Two posts hold an autoclave's lid down, and each screws into a lug on the vessel. One design serves both places. Measure x from the vessel's axis, depth from the flange's underside.

It is welded to that underside, which reaches x = 200, and to a doubler of 179 mm outside radius, 150 mm deep. Its post stands at x = 236, its shoulder at depth zero, or 1 mm higher at the catch. The M20 thread lies between depths 5 and 29, and an M6 screw from the −y side locks it. The post pulls up with 13 kN, 15,000 times in ten years.

At the pivot, a pressed-in 8 by 20 mm pin stands 4.5 mm proud at x = 256.5. At the catch, a switch hangs at y = 20 on M3 screws at x = 190 and 212, depth 26.

Warm, sometimes damp. 3,000 a year.

The post pulls 57 mm outside the doubler, which makes 13,000 × 57 = 741,000 N mm at the weld. The lug is therefore deepest there, 117 mm, and tapers to 53 mm at its outer end, where little bending is left. The block itself sees only 741,000 / (40 × 117² / 6) = 8 MPa; the depth is there to spread the load along the weld and the doubler. The welds are to be proved with strain gauges.

It is sawn from 90 by 40 mm bar in 304, which welds to the vessel. Cuts alternate between square and 35°, so each slanted cut serves two lugs and no wedge is wasted. 

The 90 mm length leaves 8.5 mm of metal beyond the pin's hole. Every lug gets all the holes, so the two can't be mixed up. They are made after welding, which would otherwise pull the posts out of line.

CAD program (CadQuery, mm):

```python
"""Lug."""

from math import radians, tan
import cadquery as cq

TOP_Z = 870
BORE = 340
PLATE = 3
R_OUT = BORE / 2 + PLATE
FLANGE_H = 28
SEAT_Z = TOP_Z + 20
LUG_Z = SEAT_Z - FLANGE_H
DOUBLER_T = 6
LUG_X, LUG_L, LUG_W, LUG_H, LUG_MITRE, LUG_SCREW_Z = R_OUT + DOUBLER_T, 90, 40, 85, 35, -18
POST_R = 236
KEY_BORE = 7.97
KEY_L = 20
KEY_R = 20.5
KEY_PROUD = 4.5
PLUNGER_X = 193
SWITCH_Z = LUG_Z - 12
SWITCH_HOLES = [(PLUNGER_X + x, SWITCH_Z - 14) for x in (-3, 19)]


def rod(d, low, high, at=(0, 0)):
    return cq.Workplane("XY", origin=(*at, low)).circle(d / 2).extrude(high - low)


drop = LUG_L / 2 * tan(radians(LUG_MITRE))
switch_points = [(x, z - LUG_Z) for x, z in SWITCH_HOLES]
switch_face = cq.Workplane("XZ", origin=(0, LUG_W / 2, 0))

result = (
    cq.Workplane("XZ")
    .polyline([(LUG_X, 0), (LUG_X, -LUG_H - drop), (LUG_X + LUG_L, -LUG_H + drop), (LUG_X + LUG_L, 0)])
    .close()
    .extrude(LUG_W / 2, both=True)
    .cut(rod(20, -LUG_H, 0, (POST_R, 0)))  # M20
    .cut(rod(KEY_BORE, KEY_PROUD - KEY_L - 1, 0, (POST_R + KEY_R, 0)))
    .cut(cq.Workplane("XZ", origin=(POST_R, 0, LUG_SCREW_Z)).circle(3).extrude(LUG_W))  # M6
    .cut(switch_face.pushPoints(switch_points).circle(1.5).extrude(7))  # M3
    .cut(switch_face.pushPoints(switch_points).circle(1.25).extrude(9))
)
```
